- Job: closes the nose of a small camera quadcopter, frames the lens and locates the camera.
- Datum: the lens axis, and a seat plane across it. "Ahead" is towards the nose.
- Window in the two body shells: 17.7 mm wide at the top, 11.4 mm high, corners R2.6, each flank leaning in 3° downwards. The body's skin ends 2.2 mm ahead of the seat plane.
- Seats: ribs 0.9 mm wide, 3 mm to each side of the axis, starting 5.8 mm above and below it. They face rearwards.
- Camera: 8.5 mm square, front face 1.1 mm ahead of the seat plane. Its 5.5 mm barrel reaches 3.7 mm ahead.
- Foam behind the camera pushes it forwards.
- Two ribs 5 mm to each side, 1.3 mm behind the seat plane, can take a knock on the nose.
- It goes in from above before the upper shell closes.
- 30,000 a year.

The foam's push can do the fastening. It presses the camera into a pocket 8.6 mm square and 2.2 mm deep, and the insert with it against the seats. Two tabs, 8 mm wide and 0.8 mm proud at top and bottom, bear there, so no screw or glue is needed.

I mould it in ABS, drawn along the lens axis. The outline is 17.5 x 11.2 mm at its largest, which leaves 0.1 mm all round in the window, and it follows the 3° flanks. The face stands 4.1 mm ahead of the tabs' front, so the barrel ends 0.4 mm behind it and does not meet a wall first.

The lens hole is 5.8 mm with a 45° flare at its mouth. From behind, a round recess and two slots thin the block, which lessens sink marks on the visible face. The front wall is 1 mm at the slots; round the lens hole the flare leaves a lip of 0.5 to 0.85 mm. The rear rim round the pocket ends 0.2 mm short of the ribs that take a knock.

The model, in build123d:

```python
"""Nose insert. Ahead is -X and up is +Z; the lens axis lies at Y 0, Z 15, and the seat plane at X -33.1."""

import math
from build123d import *

WALL = 1
SHUT_OFF = 3                                     # lean of the body window's flanks, which the insert follows
SHUT_SLOPE = math.tan(math.radians(SHUT_OFF))
NOSE_X, NOSE_BACK, NOSE_W = -37.2, -33.8, 17.5
NOSE_H, NOSE_R, LENS_Z, LENS_HOLE = 11.2, 2.5, 15, 5.8
CAMERA = 8.5
CAMERA_X = -34.2
BARREL_D = 5.5
POCKET_BACK, NOSE_TAB_X, NOSE_TAB_W, NOSE_TAB_H = -32, -33.1, 8, 0.8
SUB = Mode.SUBTRACT


def nose_outline(gap=0):
    """The nose insert from the front, about the lens, and `gap` more; it narrows a little downwards."""
    y, z = NOSE_W / 2 - NOSE_R, NOSE_H / 2 - NOSE_R
    low = y - 2 * z * SHUT_SLOPE
    with BuildSketch() as outline:
        Polygon((-low, -z), (low, -z), (y, z), (-y, z), align=None)
        offset(amount=NOSE_R + gap)
    return outline.sketch


across = lambda x: Plane.YZ.offset(x).shift_origin((x, 0, LENS_Z))
outline = nose_outline()
with BuildPart() as nose:
    with BuildSketch(across(NOSE_BACK)):
        add(outline)
    extrude(amount=NOSE_X - NOSE_BACK, taper=1)
    fillet(nose.faces().sort_by(Axis.X)[0].edges(), 0.8)
    with BuildSketch(across(NOSE_BACK)):                             # the camera's pocket
        Rectangle(CAMERA + 2.4, NOSE_H)
    extrude(amount=POCKET_BACK - NOSE_BACK)
    with BuildSketch(across(NOSE_TAB_X)):                            # tabs behind the shells' walls
        Rectangle(NOSE_TAB_W, NOSE_H + 2 * NOSE_TAB_H)
    extrude(amount=POCKET_BACK - NOSE_TAB_X)
    with BuildSketch(across(CAMERA_X)):
        Rectangle(CAMERA + 0.1, CAMERA + 0.1)
    extrude(amount=POCKET_BACK - CAMERA_X, mode=SUB)
    with BuildSketch(across(NOSE_X + WALL)):                         # cored from behind
        with GridLocations(CAMERA + 4.4, 0, 2, 1):
            RectangleRounded(1.8, NOSE_H - 4, 0.8)
        Circle(BARREL_D / 2 + 0.5)
    extrude(amount=NOSE_BACK - NOSE_X - WALL, mode=SUB)
    with Locations(Plane(across(NOSE_X).origin, z_dir=(-1, 0, 0))):
        CounterSinkHole(LENS_HOLE / 2, LENS_HOLE / 2 + 0.5, 2, 90)

result = nose.part
```
